Design the carrier for a small rover's battery and two motor drivers. It hangs under the chassis top plate; one is needed.

Take the centre of the plate's underside as datum, x across, y along. M5 threads in the plate's rails lie at x ±115, y −120, 0 and 120. Bulkheads close the space at y ±199. Body shells turn in at the bottom and leave 133 mm of width there, and 260 directly under the plate. Nothing may hang lower than 110 mm.

The battery is 110 across, 200 along and 71 high with its sockets, 2.4 kg, centred at y 0. The drivers are 110 x 70 x 35 high, 0.26 kg each, at y ±148. All three have M4 threads in their undersides at x ±43. A controller hangs 19 mm down from the plate, over the battery.

Leads must be plugged in from both sides with the carrier in place, and the battery must come out sideways. Dust must be kept out by covers that we can add later.

Three units in a row, hung from a plate, suit a hat section: floor, two walls and two lips, bent from one laser-cut sheet. I choose 2 mm 5052-H32, which bends well. The load is small: 2.9 kg at 3 g is 86 N, shared by six M5 screws.

The tub is 397 long, 0.5 mm short of each bulkhead. It is 132 wide outside, 0.5 mm short of the shell on each side, so the 110 mm units have 9 mm on each side, and 100 deep. Its lips reach x ±126 and carry the screw holes at ±115.

Each wall has three windows, 76 high. The middle one is 208 long and passes the battery, which is first lifted 10 mm over the sill; its case then clears the controller by about 1 mm. The two of 60 mm give access to the drivers' plugs. Four 4.2 mm holes between and beyond the windows take press-in M3 nuts for a cover. Holes in the floor let the units be screwed down from below.

The model, in OpenSCAD:

```openscad
// Tub. Hat section for battery and drivers. z is measured from the ground: the plate's underside, the brief's datum, is z = 235.

$fn = 96;
eps = 0.1;

// clearance hole of each screw
CLEAR_4 = 4.5;
CLEAR_5 = 5.5;
CLINCH_HOLE = 4.2;
WHEELBASE = 452;
BAY = 48;
BELLY_Z = 135;
TOP_Z = 235;
TUB_W = 132;
TUB_T = 2;
TUB_LIP = 126;
TUB_SCREWS_Y = [-120, 0, 120];
TUB_WINDOWS_Y = [[-180, -120], [-104, 104], [120, 180]];
TUB_WINDOW_Z = [147, 223];
HATCH_SCREWS = [for (y = [-188, -112, 112, 188]) [y, (TUB_WINDOW_Z[0] + TUB_WINDOW_Z[1]) / 2]];
BULKHEAD_T = 3;
RAIL_X = 115;
TUB_L = WHEELBASE - BAY - 2 * BULKHEAD_T - 1;
BATTERY = [110, 200, 68];
MOTOR_DRIVER = [110, 70, 32];
DRIVER_Y = 148;
UNIT_INSET = 12;

IN_TUB = [[BATTERY, 0], [MOTOR_DRIVER, -DRIVER_Y], [MOTOR_DRIVER, DRIVER_Y]];
TUB_FLOOR_HOLES = [for (unit = IN_TUB, s = [-1, 1]) [s * (unit[0][0] / 2 - UNIT_INSET), unit[1]]];

t = TUB_T;
w = TUB_W / 2;

function xy(p) = [p[0], p[1]];
function unit_vector(v) = v / norm(v);

// The arc that rounds the square corner p between a and b; p's third number is its radius.
function corner(a, p, b) =
    let (r = p[2], u = unit_vector(xy(a) - xy(p)), v = unit_vector(xy(b) - xy(p)), n = $fn / 4)
    r == 0 ? [xy(p)]
           : [for (i = [0:n]) xy(p) + r * (1 - sin(90 * i / n)) * u + r * (1 - cos(90 * i / n)) * v];

// The points of an outline that is symmetric about u = 0, from its right half.
function mirrored(half) =
    concat(half, [for (i = [len(half) - 1:-1:0]) [-half[i][0], half[i][1], half[i][2]]]);

// A flat face through (u, v); the third number is that corner's radius.
module outline(points) {
    n = len(points);
    polygon([for (i = [0:n - 1]) each corner(points[(i + n - 1) % n], points[i], points[(i + 1) % n])]);
}

// Holes up through a sheet whose underside is at z.
module holes(points, z, d) {
    for (p = points)
        translate([p[0], p[1], z - eps])
            cylinder(d = d, h = t + 2 * eps);
}

// Windows and nut holes of a side wall, with the rover's y and z as x and y.
module tub_wall_cuts() {
    for (y = TUB_WINDOWS_Y)
        translate([y[0], TUB_WINDOW_Z[0]])
            offset(r = 5)
                translate([5, 5])
                    square([y[1] - y[0] - 10, TUB_WINDOW_Z[1] - TUB_WINDOW_Z[0] - 10]);
    for (p = HATCH_SCREWS)
        translate(p)
            circle(d = CLINCH_HOLE);
}

module tub() {
    section = [
        [w, BELLY_Z, 2 * t],
        [w, TOP_Z - t, t],
        [TUB_LIP, TOP_Z - t, 0],
        [TUB_LIP, TOP_Z, 0],
        [w - t, TOP_Z, 2 * t],
        [w - t, BELLY_Z + t, t]
    ];
    difference() {
        rotate([90, 0, 0])
            linear_extrude(TUB_L, center = true)
                outline(mirrored(section));
        holes([for (x = [-RAIL_X, RAIL_X], y = TUB_SCREWS_Y) [x, y]], TOP_Z - t, CLEAR_5);
        holes(TUB_FLOOR_HOLES, BELLY_Z, CLEAR_4);
        rotate([90, 0, 90])
            linear_extrude(2 * (w + 1), center = true)
                tub_wall_cuts();
    }
}

tub();
```
